Upright backbone for a carriage that lifts a welding arm. The part carries two hardened guide strips and stands on two supports.

- The supports are 76 mm wide and 12 mm thick. Their front edges lie in one plane, and they measure 372 mm from the bottom of one to the top of the other. Each front edge has two M6 threads at mid-thickness, 22.5 mm either side of the centre line.
- Each strip is 372 mm long, 25 mm wide and 6 mm thick, with its vee facing outward. Its five 6.6 mm holes lie 17 mm from the vee's tip, 16 mm from the lower end and then every 85 mm. The tips must be 176 mm apart.
- The wheels on the vees are 46 mm across, on centres 213 mm apart, and reach 5 mm behind the strips' seat.
- Four end stops with 5.5 mm holes go on the end faces, 60 mm either side of the centre line.
- The arm tips the carriage sideways with up to 310 N m, and the wheels are 102 mm apart in height.
- 40 a year.

The bar must hold two strips parallel under a wheel force of 310 / 0.102 = 3.0 kN. I use one 12 mm aluminium plate, 372 mm high, so both rows of threads are drilled in a single set-up.

Its width is limited by the wheels. They reach behind the seat, and their rims come in to 83.5 mm from the centre line. At 156 mm the plate ends at 78 mm, which leaves 5.5 mm, while the strips are still backed past their screws. Bending in its own plane is slight: through a pair of the strips' screw holes the section modulus is about 39,000 mm³, and 310,000 / 39,000 = 8 MPa.

The strips' screws go into M6 threads right through the plate, at 71 mm either side. Four 6.6 mm holes, 45 mm apart and 6 mm from each end, meet the middle of the supports' edges. Two M5 threads in each end face take the stops. The outline is laser-cut; all holes are drilled afterwards.

The part in FreeCAD (millimetres):

```python
"""Slide bar."""

import FreeCAD as App
import Part
from FreeCAD import Vector

PITCH = {3: 0.5, 4: 0.7, 5: 0.8, 6: 1, 8: 1.25, 10: 1.5, 12: 1.75, 16: 2, 24: 3}
CLEAR = {3: 3.4, 4: 4.5, 5: 5.5, 6: 6.6, 8: 9, 10: 11, 12: 13.5, 16: 17.5}


def grid(first, second):
    return [(a, b) for a in first for b in second]


def both(size):
    return -size, size


PLATE = 12
TUBE_L = 372
BAR_Y = 191
BAR_W = 156
SUPPORT_HOLE_X = both(22.5)
BAR_BOLTS = grid(SUPPORT_HOLE_X, (PLATE / 2, TUBE_L - PLATE / 2))
LIFT_WAY_X, LIFT_WAY_HOLES = 71, [16 + 85 * i for i in range(5)]
LIFT_STOP_SCREWS = grid(both(60), [BAR_Y + PLATE / 2])


def holes(d, depth, level, points):
    """Cutters from this level, upwards for a positive depth and downwards for a negative one."""
    return [Part.makeCylinder(d / 2, abs(depth), Vector(x, y, level), Vector(0, 0, depth)) for x, y in points]


def tapped(body, d, depth, points):
    """Blind tapped holes in both ends, drilled three pitches deeper than their thread."""
    drill = round(d - PITCH[d] + 0.01, 1)
    for level, way in ((0, 1), (TUBE_L, -1)):
        body = body.cut(holes(d, way * depth, level, points))
        body = body.cut(holes(drill, way * (depth + 3 * PITCH[d]), level, points))
    return body


bar = Part.makeBox(BAR_W, PLATE, TUBE_L, Vector(-BAR_W / 2, 0, 0))
for d, points in ((CLEAR[6], BAR_BOLTS), (6, grid(both(LIFT_WAY_X), LIFT_WAY_HOLES))):
    bar = bar.cut([Part.makeCylinder(d / 2, PLATE, Vector(x, 0, z), Vector(0, 1, 0)) for x, z in points])
bar = tapped(bar, 5, 12, [(x, y - BAR_Y) for x, y in LIFT_STOP_SCREWS])

result = bar
Part.show(result)
```
